Body of a palm-size toy quadcopter. It carries and guards four rotors. Millimetres; x, y from the centre, z from the floor.

- Rotors at (±42.5, ±42.5) sweep 69. Each has a 9.5 gear at z 24.1 to 26.1 and, 6.2 inboard, a 7 wide motor with its face at z 23.5. Hubs rise through the top.
- Drive units seat at z 22.5. Their 1.4 screws lie 9.2 from the rotor axis, ±120° from inboard, and 17.5 inboard, 1 to the left.
- Belly plate, z 22.5 to 23.3: screws at (±38, 0), (0, ±38), (±19.6, ±9.4).
- Board, top at z 27.8: screws at (14.5, 0), (0, 19), (-13.3, -1.3), (0, -13.5) pass up into a cover seated at z 30.2. A switch at (0, 9.5) and a barometer's foam, 5.5 wide, at (8.3, -3) reach through. An infrared receiver's post bears on the board from below at (-19.4, 0).
- Rubber lamp sleeves, with 4.8 necks to be squeezed to 4.6, enter from below, 57.5 out on each axis, z 26.35.
- Hide the motor leads.
- Survive a 0.67 J drop.
- 200,000 a year, within 190 square.

A frame that hits walls should bend and recover, so I choose polypropylene. Rings, spokes, pods and deck are one injection moulding, which leaves no guard joints to come apart.

Everything is hollow from below, with walls mostly 0.8 mm, so two mould halves form it. Each ring is a channel 9.5 mm high. Its bore of 73 mm leaves 2 mm round the blades.

Three spokes, 5 mm wide, hold each ring to its pod. The inboard one is the arm. Its 3.4 mm channel takes the motor leads past the third screw's boss.

The pod is open at the top for the hub. Two lugs inside it end 0.15 mm above the motor's face and stop the can from climbing out.

The sleeves enter through arches in the web ends. The arches' legs lean 3 degrees, so the mould shuts along them without a slide. Posts under the deck set the board's height, and a 23 mm hatch, widened by a round bay at the switch, lets switch and foam through. The pilot holes are 1.1 mm, for screws that cut their own thread.

The part in CadQuery (millimetres):

```python
"""Frame."""

import math
import cadquery as cq

WALL = 1.0
THIN = 0.8  # rings, spokes, deck and belly plate
DRAFT = 1.5
FINE_DRAFT = 0.75  # deep walls and bores
SHUT_OFF = 3  # where steel shuts on steel
GAP = 0.15  # between mouldings that nest
SCREW = 1.4  # one size of tapping screw throughout
PILOT, SCREW_HOLE, BOSS = 1.1, 1.6, 3.4
PILOT_DEPTH = 4.1
SEAM = 22.5  # underside of the frame
SPOKE_TOP = 27.8
POD_TOP = 29.5
DECK = 30.2
RING_TOP = 32
PITCH = 85  # between neighbouring rotors
ARM = PITCH / math.sqrt(2)
RING_IN, RING_OUT = 36.5, 42.4
CROWN_IN, CROWN_OUT = 38.3, 41.1  # the flat between the ring's two bevels
RING_MID = (RING_IN + RING_OUT) / 2
DIMPLE_R, DIMPLE, PIP = 39.7, 2.2, 1.4  # gate dimple on each ring
WEB_END = 57.5
SPOKE_W, SPOKE_BEVEL, SPOKE_ANGLE = 5, 1, 120
CHANNEL_ROUND = 0.9  # keeps the wall even under the spokes' bevels
POD_R, TUBE_R = 7.2, 4.9
POD_BEVEL, POD_LAND = 1.2, 0.5
EAR_R = 9.2
EAR_W = 3.8
ARM_SCREW = (17.5, 1)  # the drive unit's third screw, under the arm, set aside so that the leads pass
POD_WAIST, LUG_W, LUG_R, LUG_GAP = 25, 1.2, 2.6, 0.15  # two lugs in each pod shut the motor in
HATCH, HATCH_CORNER = 23, 5  # opening in the deck under the cover
WEB_SCREW_R = 38
BAY_SCREW = (19.6, 9.4)
EYE_Z = (SEAM + DECK) / 2
BUTTON_Y = 9.5
BUTTON_D = 9.9
MODULE = 0.3
PINION_TEETH = 11
GEAR_TEETH = 30
MESH_PLAY = 0.05
CENTRES = MODULE * (PINION_TEETH + GEAR_TEETH) / 2 + MESH_PLAY
MOTOR_Z = 23.5  # its front face
SLEEVE_NECK = 4.6
POST_X = -19.4
BOARD_Z, BOARD_T = 27, 0.8
BOARD_TOP = BOARD_Z + BOARD_T
BOARD_SCREWS = [(14.5, 0), (0, 19), (-13.3, -1.3), (0, -13.5)]
STATIONS = [cq.Location((0, 0, 0), (0, 0, 1), inboard) * cq.Location((-ARM, 0, 0))
            for inboard in (45, 135, 225, 315)]  # +x points to the hub
SIDES = (0, 90, 180, 270)
BAY_SCREWS = [(sx * BAY_SCREW[0], sy * BAY_SCREW[1]) for sx in (1, -1) for sy in (1, -1)]
SHELL_SCREWS = [(WEB_SCREW_R, 0), (0, WEB_SCREW_R), (-WEB_SCREW_R, 0), (0, -WEB_SCREW_R)]


def up(z):
    return cq.Workplane("XY", origin=(0, 0, z))


def down(z):
    return cq.Workplane(cq.Plane((0, 0, z), (1, 0, 0), (0, 0, -1)))


def at_stations(body):
    """A copy of the body at each rotor."""
    return cq.Workplane(obj=cq.Compound.makeCompound([body.val().moved(station) for station in STATIONS]))


def turned(body, angle):
    return body.rotate((0, 0, 0), (0, 0, 1), angle)


def lean(height, draft=DRAFT):
    """How far a drafted wall leans over that height."""
    return height * math.tan(math.radians(draft))


def egg(plane, inset=0.0):
    """The pod's plan: a circle round the gear and one round the motor, joined by tangents."""
    big, small = POD_R - inset, TUBE_R - inset
    c = (big - small) / CENTRES
    s = math.sqrt(1 - c * c)
    return (
        plane.moveTo(big * c, big * s)
        .threePointArc((-big, 0), (big * c, -big * s))
        .lineTo(CENTRES + small * c, -small * s)
        .threePointArc((CENTRES + small, 0), (CENTRES + small * c, small * s))
        .close()
    )


def ring(wall=0.0):
    """A guard ring, or with a wall the channel in its underside."""
    slope, mitre = lean(DECK - SEAM), 0.4 * wall
    return (
        cq.Workplane("XZ")
        .polyline([(RING_IN + wall, SEAM), (RING_OUT - wall, SEAM), (RING_OUT - wall - slope, DECK - mitre), (CROWN_OUT - mitre, RING_TOP - wall),
                   (CROWN_IN + mitre, RING_TOP - wall), (RING_IN + wall + slope, DECK - mitre)])
        .close()
        .revolve(360, (0, 0, 0), (0, 1, 0))
    )


def spoke_skin():
    half, top = SPOKE_W / 2, SPOKE_W / 2 - lean(SPOKE_TOP - SEAM)
    return (
        cq.Workplane("YZ", origin=(POD_R / 2, 0, 0))
        .polyline([(-half, SEAM), (half, SEAM), (top, SPOKE_TOP - SPOKE_BEVEL), (top - SPOKE_BEVEL, SPOKE_TOP),
                   (SPOKE_BEVEL - top, SPOKE_TOP), (-top, SPOKE_TOP - SPOKE_BEVEL)])
        .close()
        .extrude(RING_MID - POD_R / 2)
    )


def webs(wall=0.0):
    """The deck and its four webs between the rings, or with a wall the room under them."""
    width = 2 * (WEB_END - wall)
    deck = up(SEAM).rect(width, width).extrude(DECK - wall - SEAM, taper=DRAFT)
    return deck.cut(at_stations(up(0).circle(RING_MID).extrude(RING_TOP)))


def guard_skin():
    """One ring with its three spokes and its gear pod, as the steel from above forms it."""
    # The pod's bevel is measured along its drafted wall
    slant = math.radians(DRAFT)
    rise = POD_BEVEL * math.cos(slant)
    run = WALL - POD_LAND + POD_BEVEL * math.sin(slant)
    shoulder = POD_TOP - rise
    guard = egg(up(SEAM)).extrude(shoulder - SEAM, taper=DRAFT)
    guard = guard.union(
        egg(up(shoulder), lean(shoulder - SEAM)).extrude(rise, taper=math.degrees(math.atan2(run, rise)))
    )
    spoke = spoke_skin()
    for angle in (0, SPOKE_ANGLE, 2 * SPOKE_ANGLE):
        guard = guard.union(turned(spoke, angle))
    bore = egg(down(POD_TOP), WALL + lean(POD_TOP - SEAM)).extrude(POD_TOP - POD_WAIST, taper=FINE_DRAFT)
    dimple = up(RING_TOP - 0.25).moveTo(DIMPLE_R, 0).circle(DIMPLE / 2).circle(PIP / 2).extrude(0.25)
    return guard.cut(bore).union(ring()).cut(dimple)


def core(x0, x1, screw, boss_r):
    """A drafted core along x with rounded edges at its end, round a boss with its pilot hole."""
    channel, height = SPOKE_W - 2 * THIN, SPOKE_TOP - THIN - SEAM
    foot = (*screw, SEAM)
    return (
        up(SEAM)
        .center((x0 + x1) / 2, 0)
        .rect(x1 - x0, channel)
        .extrude(height, taper=DRAFT)
        .faces(">Z")
        .edges()
        .fillet(CHANNEL_ROUND)
        .cut(cq.Workplane(obj=cq.Solid.makeCone(boss_r, boss_r + lean(height), height, cq.Vector(*foot))))
        .union(cq.Workplane(obj=cq.Solid.makeCylinder(PILOT / 2, PILOT_DEPTH, cq.Vector(*foot))))
    )


def guard_rooms():
    """What the core takes out of a guard: ring channel, spoke channels, gear room and three pilot holes."""
    # an outer spoke's channel, round the boss for the drive unit's screw
    spoke = core(POD_R / 2, RING_IN - GAP, (EAR_R, 0), EAR_W / 2)
    # the way for the motor's leads, past the boss for the third screw
    arm = core(CENTRES + TUBE_R, RING_MID, ARM_SCREW, SCREW)
    lug = (
        down(POD_WAIST)
        .center((LUG_R + TUBE_R) / 2, 0)
        .rect(TUBE_R - LUG_R, LUG_W)
        .extrude(POD_WAIST - MOTOR_Z - LUG_GAP, taper=DRAFT)
    )
    rooms = egg(up(SEAM), WALL).extrude(POD_WAIST - SEAM, taper=DRAFT)
    for angle in (60, -60):
        rooms = rooms.cut(turned(lug, angle).translate((CENTRES, 0, 0)))
    rooms = rooms.union(ring(THIN)).union(arm)
    for angle in (SPOKE_ANGLE, 2 * SPOKE_ANGLE):
        rooms = rooms.union(turned(spoke, angle))
    return rooms


def eye_slot():
    """The arch in a web's end wall that a sleeve slides up into. The mould shuts along its legs, so they lean"""
    r, slant = SLEEVE_NECK / 2, math.radians(SHUT_OFF)
    half, spring = r * math.cos(slant), EYE_Z + r * math.sin(slant)
    foot = half + lean(spring - SEAM, SHUT_OFF)
    return (
        cq.Workplane("YZ", origin=(WEB_END - 2 * WALL, 0, 0))
        .moveTo(half, spring)
        .threePointArc((0, EYE_Z + r), (-half, spring))
        .lineTo(-foot, SEAM)
        .lineTo(foot, SEAM)
        .close()
        .extrude(3 * WALL)
    )


roof, plate = DECK - THIN, SEAM + THIN
boss_ends = SHELL_SCREWS + BAY_SCREWS

# all that lies under the middle of the wall of deck and rings
half_way = webs(THIN / 2).union(at_stations(ring(THIN / 2)))
shell_bosses = (
    down(RING_TOP)
    .pushPoints([(x, -y) for x, y in boss_ends])
    .circle(BOSS / 2)
    .extrude(RING_TOP - plate, taper=FINE_DRAFT)
    .intersect(half_way)
)

frame = webs().union(at_stations(guard_skin()))
frame = frame.cut(webs(THIN)).cut(at_stations(guard_rooms()))
for side in SIDES:
    frame = frame.cut(turned(eye_slot(), side))

# Hatch for the switch and the tall parts of the board
hatch = up(roof).rect(HATCH, HATCH).extrude(THIN).edges("|Z").fillet(HATCH_CORNER)
button = up(roof).center(0, BUTTON_Y).circle(BUTTON_D / 2 + 1.5).extrude(THIN)
frame = frame.cut(hatch.union(button))

# Posts for the board, and one that backs it over the receiver
posts = (
    down(roof)
    .pushPoints([(x, -y) for x, y in BOARD_SCREWS])
    .circle(BOSS / 2)
    .extrude(roof - BOARD_TOP, taper=DRAFT)
)
back_post = down(roof).center(POST_X, 0).circle(THIN).extrude(roof - BOARD_TOP, taper=DRAFT)
frame = frame.union(posts).union(back_post)
frame = frame.cut(up(BOARD_TOP).pushPoints(BOARD_SCREWS).circle(SCREW_HOLE / 2).extrude(DECK - BOARD_TOP))

# Bosses for the belly plate, each with a pilot hole up to the deck
frame = frame.union(shell_bosses)
frame = frame.cut(up(plate).pushPoints(boss_ends).circle(PILOT / 2).extrude(roof - plate))

result = frame
```
